- What it does: covers one side of a robot's elbow and the top of the forearm, and moves with the forearm.
- Datum: middle of the elbow axis, which is x; y runs back, z up.
- Forearm fork: its cheek has a radius of 27.5 mm and an outer face at x = 42.5, with M3 threads at y = ±19.9, z = -11.5. Below, it narrows to x = 15.5 at z = -63.
- Upper arm: a drum of 39.3 mm radius, out to x = 22.4, turns between this cover and the opposite half. Inside the cover turns the elbow's motor, which with its holder takes up to 36.5 mm radius, out to x = 36.5.
- The elbow bends 135°. The upper arm, 17 to 19 mm deep in front of its axis near the joint, then lies at 45° to the forearm.
- Below z = -72.8 a sleeve, 58 x 57 mm, turns ±90° against this part.
- The opposite half meets it at x = 0.
- A 64 mm lid over the screws has three 6 mm hooks, 29.4 mm from the axis, at 75°, 180° and 285° from straight down.
- Yearly need: 200.

The bend decides the shape. In front, below the joint, the skin lies only 18.5 mm from the forearm's axis, so the upper arm can fold down to 45° without meeting a bulge. At the back it stays about 27 to 29 mm deep.

Beside the joint the cover is a round end of 40 mm radius that starts at x = 23. That leaves the upper arm's drum 0.6 mm at the side and makes the two nearly flush. Only below the drum does the shell run in to x = 0, where it meets its other half round the fork.

Its lower end at z = -72 is almost round, 58 x 56.5 mm, so the edges still match to within 1.8 mm when the sleeve turns; the largest step is in front. The gap is 0.8 mm.

I have it sintered in PA12 with 2 mm walls, and painted. A 2 mm web lies on the fork's cheek under two countersunk M3 screws. The lid's bezel and hook slots are printed in.

CAD program (CadQuery, mm):

```python
"""Elbow cowl A."""

import math
import cadquery as cq

M3_CLEAR, M3_COUNTERSINK = 3.4, 6.72  # ISO 273, ISO 10642
MODULE_LENGTH = 75
CHEEK = 5
CHEEK_FACE = MODULE_LENGTH / 2 + CHEEK
COVER_ANGLE = 60
WALL = 2
WEB = 2
SMALL_CAP = 64
CAP_RIM = 1.2
HOOK_LENGTH = 6
HOOK_THICK = 0.8
PRY_ANGLE = 42  # two notches in the bezel of each small cap


def polar(radius, angle):
    return radius * math.cos(math.radians(angle)), radius * math.sin(math.radians(angle))


AROUND = 32


def evened(rows, step):
    """Rows at even steps, on curves that pass through the given ones and never overshoot them."""
    steps = [math.hypot(b[0] - a[0], max(abs(v - u) for u, v in zip(a[1:5], b[1:5]))) for a, b in zip(rows, rows[1:])]
    rates = [[(v - u) / h for u, v in zip(a, b)] for a, b, h in zip(rows, rows[1:], steps)]
    slopes = [rates[0], *([2 * p * q / (p + q) if p * q > 0 else 0 for p, q in zip(a, b)] for a, b in zip(rates, rates[1:])), rates[-1]]
    run = [0]
    for h in steps:
        run.append(run[-1] + h)
    count, out = max(round(sum(steps) / step), 5), []
    for s in (run[-1] * i / count for i in range(count + 1)):
        k = min(sum(r <= s for r in run), len(steps)) - 1
        t, h = (s - run[k]) / steps[k], steps[k]
        out.append([(1 + 2 * t) * (1 - t) ** 2 * a + t * (1 - t) ** 2 * h * p + t * t * (3 - 2 * t) * b + t * t * (t - 1) * h * q
                    for a, b, p, q in zip(rows[k], rows[k + 1], slopes[k], slopes[k + 1])])
    return out


def girth(z, x0, x1, y0, y1, n):
    """Points round one row."""
    points = []
    for k in range(AROUND):
        u, v = polar(1, 360 * k / AROUND + 45)
        reach = (abs(u) ** n + abs(v) ** n) ** (-1 / n)
        points.append(cq.Vector((x0 + x1) / 2 + (x1 - x0) / 2 * u * reach, (y0 + y1) / 2 + (y1 - y0) / 2 * v * reach, z))
    return points


def hoop(points):
    way = ((points[1] - points[-1]) * 8 - points[2] + points[-2]) * (1 / 12)
    edge = cq.Edge.makeSpline([*points, points[0]], tangents=[way, way], parameters=list(range(AROUND + 1)), scale=False)
    return cq.Wire.assembleEdges([edge])


def inset(rows, wall):
    """The rows of the room inside a wall. It runs out past the lower end and is shut at the upper one."""
    fine = evened(rows, 0.25)
    first, last = fine[0][0] - 0.6, fine[-1][0] - wall
    room = []
    for z in (first + (last - first) * (1 - math.cos(math.pi * k / 120)) / 2 for k in range(121)):
        here = min(fine, key=lambda row: abs(row[0] - z))
        near = [(row, math.sqrt(wall ** 2 - (row[0] - z) ** 2)) for row in fine if abs(row[0] - z) < wall] or [(here, wall)]
        room.append((z, *[way * min(way * row[k] - reach for row, reach in near) for k, way in ((1, -1), (2, 1), (3, -1), (4, 1))], here[5]))
    return room


def body(rows, step):
    """The solid through the rows."""
    return cq.Workplane(obj=cq.Solid.makeLoft([hoop(girth(*row)) for row in evened(rows, step)]))


def barrel(radius, half_width, edge, n, angles):
    """Rows of a joint's round end about X, with a rounded edge."""
    rows = []
    for angle in angles:
        across, rise = polar(radius, angle)
        into = max(abs(rise) - radius + edge, 0)
        width = half_width - edge + math.sqrt(edge ** 2 - into ** 2)
        rows.append((rise, -width, width, -across, across, n))
    return rows


ELBOW_SEAM = -72
ELBOW_ROWS = [
    (ELBOW_SEAM, -29, 29, -27.5, 29, 2.1),
    (-62, -29, 29, -22, 28.5, 2.6),
    (-53, -30.5, 30.5, -18.5, 27.5, 4.2),
    (-45, -37.5, 37.5, -18.5, 27, 7.5),
    (-38, -44.8, 44.8, -20.5, 28.5, 10),
    (-29, -45, 45, -28, 33, 10),
    (-14, -45, 45, -37.5, 38.5, 10),
    *barrel(40, 45, 6, 10, (0, 20, 40, 55, 68, 80)),
]
ELBOW_GAP = 23

# On the back of the web, looking out
seat = cq.Workplane(cq.Plane(origin=(CHEEK_FACE, 0, 0), xDir=(0, 0, -1), normal=(1, 0, 0)))

# The half of the fork's cover on one cheek
other_half = cq.Workplane("YZ").rect(200, 200).extrude(-100)
cap_opening = seat.workplane(offset=-4).circle((SMALL_CAP + 1) / 2).extrude(20)
window = (
    cq.Workplane("YZ")
    .polyline([(-60, 60), (-60, -46), (0, -46), (0, -41), (20, -36), (60, -33), (60, 60)])
    .close()
    .extrude(ELBOW_GAP, both=True)
)
cowl = (
    body(ELBOW_ROWS, 6)
    .cut(body(inset(ELBOW_ROWS, WALL), 6))
    .cut(other_half)
    .cut(cap_opening)
    .cut(window)
)

# A bezel and web for the cap
web = seat.circle(SMALL_CAP / 2 + 1.6).extrude(WEB)
bezel = seat.workplane(offset=WEB).circle(SMALL_CAP / 2 + 1.6).circle(SMALL_CAP / 2).extrude(CAP_RIM)
cowl = cowl.union(web.union(bezel))

# Catches and slots for the hooks of the cap, at 75, 180 and 285 degrees
hook_radius = SMALL_CAP / 2 - 2.6
catches = (
    seat.workplane(offset=WEB - HOOK_LENGTH + 0.05)
    .polarArray(hook_radius + 1.25, 75, 210, 3)
    .rect(2.3, 9)
    .extrude(HOOK_LENGTH - WEB + 0.95)
)
slots = (
    seat.workplane(offset=-HOOK_LENGTH)
    .polarArray(hook_radius - HOOK_THICK / 2 - 0.4, 75, 210, 3)
    .rect(HOOK_THICK + 1, 5.8)
    .extrude(HOOK_LENGTH + WEB + 1)
)
cowl = cowl.union(catches).cut(slots)

# Cover screws under the cap
cowl = (
    cowl.copyWorkplane(seat.workplane(offset=WEB))
    .polarArray(23, -COVER_ANGLE, 2 * COVER_ANGLE, 2)
    .cskHole(M3_CLEAR, M3_COUNTERSINK, 90)
)

notches = (
    seat.workplane(offset=WEB + 0.2)
    .polarArray(SMALL_CAP / 2 + 1, -PRY_ANGLE, 2 * PRY_ANGLE, 2)
    .rect(4, 6)
    .extrude(4.8)
)
result = cowl.cut(notches)
```
